Mains enters a 550 W power supply through a filter. This choke keeps the switching noise from going back out.

- Two windings of 2 mH, each for 7 A; loss about 2 W.
- It stands on a 1.6 mm board, in four 1.2 mm holes at ±6 mm across and ±4.5 mm along, measured from its centre.
- The board's edge is 16.5 mm to one side; a heat sink's fins start 19 mm to the other.
- An insulating film hangs 31.9 mm above the board.
- Board length is scarce: keep it under 15 mm along.
- Air from a fan passes over it.
- 20,000 a year, to be soldered with the rest of the board.

The limit along the board settles the pose. A wound ferrite ring 22 mm across would take 22 mm lying flat. Standing on edge it takes 13 mm, and its top is 22.8 mm above the board, well under the film.

Across the board it needs 11 mm to each side, so both neighbours stay clear. Standing up also puts its faces and its 6.3 mm bore in the fan's air.

The wire is 1.6 mm thick: 7 A on 2.0 mm² is 3.5 A/mm².

A ring on edge would roll, so it sits on a base 15.4 x 12 mm and 2 mm thick. The base holds four 1 mm pins, which end 1.4 mm below the board for wave soldering. Glue under the base takes the shocks. It is bought wound and ready to fit.

CAD program (CadQuery, mm):

```python
"""Filter choke. An upright wound toroid on its base."""

import cadquery as cq

BOARD_T = 1.6
LEAD_D = 1
LEAD_OUT = 1.4
FILTER_PINS = [(6, 4.5), (6, -4.5), (-6, 4.5), (-6, -4.5)]


def leads(pins, top, diameter=LEAD_D):
    return (
        cq.Workplane("XY", origin=(0, 0, top))
        .pushPoints(pins)
        .circle(diameter / 2)
        .extrude(-(top + BOARD_T + LEAD_OUT))
    )


diameter = 22
length = 13
pins = FILTER_PINS

toroid_plane = cq.Workplane("XZ", origin=(0, length / 2, diameter / 2 + 0.8))
core = toroid_plane.circle(diameter / 2 - 0.6).circle(diameter / 7).extrude(length)
winding = (
    toroid_plane.polarArray(diameter / 2 - 0.8, 0, 360, 36)
    .circle(0.8)
    .extrude(length)
)
base = cq.Workplane("XY").box(
    0.7 * diameter, length - 1, 2, centered=(True, True, False)
)

choke = core.union(winding).union(base).union(leads(pins, 1))

result = choke
```
